- Job: the middle housing of a 0.75 kW servo motor. It holds the wound stator, carries off about 67 W and takes 8 N m.
- Datum: front end face and axis. Length 73 mm between two end brackets; 90 mm square at most.
- Stator: steel, 82.1 mm diameter, 35 mm long, front face at 14.5 mm. It enters from the rear.
- Bracket spigots, 5 mm long, with O-rings: 81 mm front, 83 mm rear. Four M4 screws at each end, at (-26, 39.7) mm and every 90°.
- Rear end: a 2 mm dowel at (-19, -40) mm enters 3 mm.
- Four M6 mounting bolts on a 100 mm circle, and the key that tightens them, need a lane 12 mm wide along the corners, open to the outside.
- Top face: inlet pad centred at 51 mm, M3 screws 44 × 26 mm apart. An 11.5 × 5 mm plug passes at 62.5 mm. Two M4 screws at 43 mm: one 10.5 mm left of centre, whose point keys the stator, and one 8 mm right, for the earth lead.
- Coolant outside; 12,000 a year.

The section is the same from end to end, so I extrude it in 6063-T6 and saw it 1 mm over length and turn both ends to 73 mm. The walls need no draft, and the alloy conducts heat well.

The corner grooves of 6 mm radius give the bolts their lane. They leave 3 mm of wall over the stator and 2.5 mm at the rear spigot.

The bore steps from 83 mm at the rear to 82 and then 81 mm, so the stator passes the rear seat and stops on a 0.5 mm shoulder. A relief of 82.4 mm clears its corner. The 0.1 mm interference is overcome by heat: at 200 °C the bore grows by 0.34 mm. In service too the frame grows more than the steel, and at worst the grip is gone at about 100 °C; epoxy in the seat holds the stator beyond that.

The plug's window is 13.5 × 6.8 mm, about 1 mm clear all round. The pad's screw holes are 5.5 mm deep and stay blind, so they open no leak into the bore. The M4 holes are 11 mm deep in the front end and 7 mm in the rear. At 11 mm, the rear one at (-26, 39.7) mm would pass only 0.5 mm from a pad screw's hole, too thin a wall between two threads; at 7 mm it ends short of that hole, with 1.3 mm between them. An M4 × 12 screw would enter 9.7 mm there, so I ask the rear bracket's designer for M4 × 8: it enters 5.7 mm, 1.4 times its diameter. The front bracket keeps M4 × 12. The two lengths mustn't be mixed, as an 8 mm screw would enter only 3 mm at the front. The dowel's hole is 2.3 mm, loose enough not to fight the spigot.

The part in CadQuery (millimetres):

```python
"""Frame: z = 0 on its front end, the rear end at z = -73, the top face toward +Y.

FRAME_Z, STACK_Z, RING_BOARD_Z, WINDOW_Z, POWER_Z and the z of STATOR_KEY_AT and EARTH_AT count from the motor's mounting face, 10 mm ahead of the front end.
"""

import math
import cadquery as cq

FLANGE = 90
BOLT_CIRCLE = 100
FRONT_T = 10
FRAME_L = 73
FRAME_Z = -FRONT_T
BODY_CORNER_D = 106
GROOVE_R, GROOVE_FLARE = 6, 32  # corner grooves that clear the mounting bolts
LEAD_IN = 0.5
FRONT_SPIGOT_D = 81
REAR_SPIGOT_D = 83
DOWEL_AT = (-19, -40)
DOWEL_HOLE = 2.3
DOWEL_OUT = 3
BRACKET_SCREW_AT = (-26, 39.7)
FRAME_THREAD_L, REAR_THREAD_L = 11, 7  # at the rear they end short of a pad screw's hole
STATOR_D = 82
LAMINATION_T, LAMINATIONS = 0.35, 100
STACK_L = LAMINATION_T * LAMINATIONS
STACK_Z = -24.5  # its front face
STATOR_KEY_AT = (-10.5, -53)
WALL_H = 8.8
BOARD_T = 1.6
RING_BOARD_Z = STACK_Z - STACK_L - WALL_H - BOARD_T
PHASE_H = 5.2
WINDOW_Z, WINDOW_W, WINDOW_L, WINDOW_R = RING_BOARD_Z - PHASE_H / 2, 13.5, 6.8, 2.2
EARTH_AT = (8, -53)
RELIEF_W, RELIEF_DEPTH = 1.5, 0.2  # relief in the corner of the stator's seat
POWER_Z = -61
PAD_SCREWS = (44, 26)
PAD_THREAD_L = 5.5


def polar(radius, angle):
    return radius * math.cos(math.radians(angle)), radius * math.sin(math.radians(angle))


def pinwheel(point):
    x, y = point
    return [(x, y), (-y, x), (-x, -y), (y, -x)]


def corners(width, length):
    return [(sx * width / 2, sy * length / 2) for sx, sy in ((1, 1), (-1, 1), (-1, -1), (1, -1))]


def half_section(points):
    """The half section through (diameter, z) points."""
    return cq.Workplane("XZ").polyline([(d / 2, z) for d, z in points]).close()


def bored_out(contour):
    """The half section of what a boring cut takes: all that lies within the contour."""
    return half_section([(0, contour[0][1]), *contour, (0, contour[-1][1])])


def groove_outline(radius):
    x, y = polar(radius, 90 + GROOVE_FLARE)
    dx, dy = polar(3 * GROOVE_R, GROOVE_FLARE)
    return (
        cq.Workplane("XY")
        .moveTo(x, y)
        .threePointArc((-radius, 0), (x, -y))
        .lineTo(x + dx, -y - dy)
        .lineTo(x + dx, y + dy)
        .close()
    )


def groove_section(d, z0, z1, to):
    return half_section([(d, z0), (to, z0), (to, z1), (d, z1)])


def discs(points, d, z):
    return cq.Workplane("XY", origin=(0, 0, z)).pushPoints(points).circle(d / 2)


STATOR_STOP = STACK_Z - FRAME_Z
FRAME_BORE_CUT = [(REAR_SPIGOT_D + 2 * LEAD_IN, -FRAME_L), (REAR_SPIGOT_D, -FRAME_L + 2 * LEAD_IN), (REAR_SPIGOT_D, STATOR_STOP - STACK_L - 3), (STATOR_D, STATOR_STOP - STACK_L - 1),
                  (STATOR_D, STATOR_STOP), (FRONT_SPIGOT_D, STATOR_STOP), (FRONT_SPIGOT_D, 0)]
FRAME_RELIEF = (STATOR_D + 2 * RELIEF_DEPTH, STATOR_STOP, STATOR_STOP - RELIEF_W)
FRAME_MOUTH_CUT = [(FRONT_SPIGOT_D + 2 * LEAD_IN, 0), (FRONT_SPIGOT_D, -2 * LEAD_IN)]
PAD_HOLES = [(x, POWER_Z - FRAME_Z + along) for x, along in corners(*PAD_SCREWS)]  # x, z
WALL_HOLES = [(x, z - FRAME_Z) for x, z in (STATOR_KEY_AT, EARTH_AT)]

# a square whose corners are cut by a circle
frame = (
    cq.Workplane("XY")
    .rect(FLANGE, FLANGE)
    .extrude(-FRAME_L)
    .intersect(cq.Workplane("XY").circle(BODY_CORNER_D / 2).extrude(-FRAME_L))
)
groove = groove_outline(GROOVE_R).extrude(-FRAME_L).translate((BOLT_CIRCLE / 2, 0, 0))
for angle in (45, 135, 225, 315):
    frame = frame.cut(groove.rotate((0, 0, 0), (0, 0, 1), angle))

for section in (bored_out(FRAME_BORE_CUT), bored_out(FRAME_MOUTH_CUT), groove_section(*FRAME_RELIEF, FRONT_SPIGOT_D - 1)):
    frame = frame.cut(section.revolve(360, (0, 0, 0), (0, 1, 0)))

for z, depth in ((0, -FRAME_THREAD_L), (-FRAME_L, REAR_THREAD_L)):
    frame = frame.cut(discs(pinwheel(BRACKET_SCREW_AT), 4, z).extrude(depth))
frame = frame.cut(discs([DOWEL_AT], DOWEL_HOLE, -FRAME_L).extrude(DOWEL_OUT + 1))

# the pad's screw holes, the window for the plug, and the threads of the stator's key and the earth screw
top = cq.Plane(origin=(0, FLANGE / 2, 0), xDir=(1, 0, 0), normal=(0, -1, 0))
window = (
    cq.Workplane(top)
    .center(0, WINDOW_Z - FRAME_Z)
    .rect(WINDOW_W, WINDOW_L)
    .extrude(6)
    .edges("|Y")
    .fillet(WINDOW_R)
)
frame = (
    frame
    .cut(cq.Workplane(top).pushPoints(PAD_HOLES).circle(3 / 2).extrude(PAD_THREAD_L))
    .cut(window)
    .cut(cq.Workplane(top).pushPoints(WALL_HOLES).circle(4 / 2).extrude(6))
)

result = frame
```
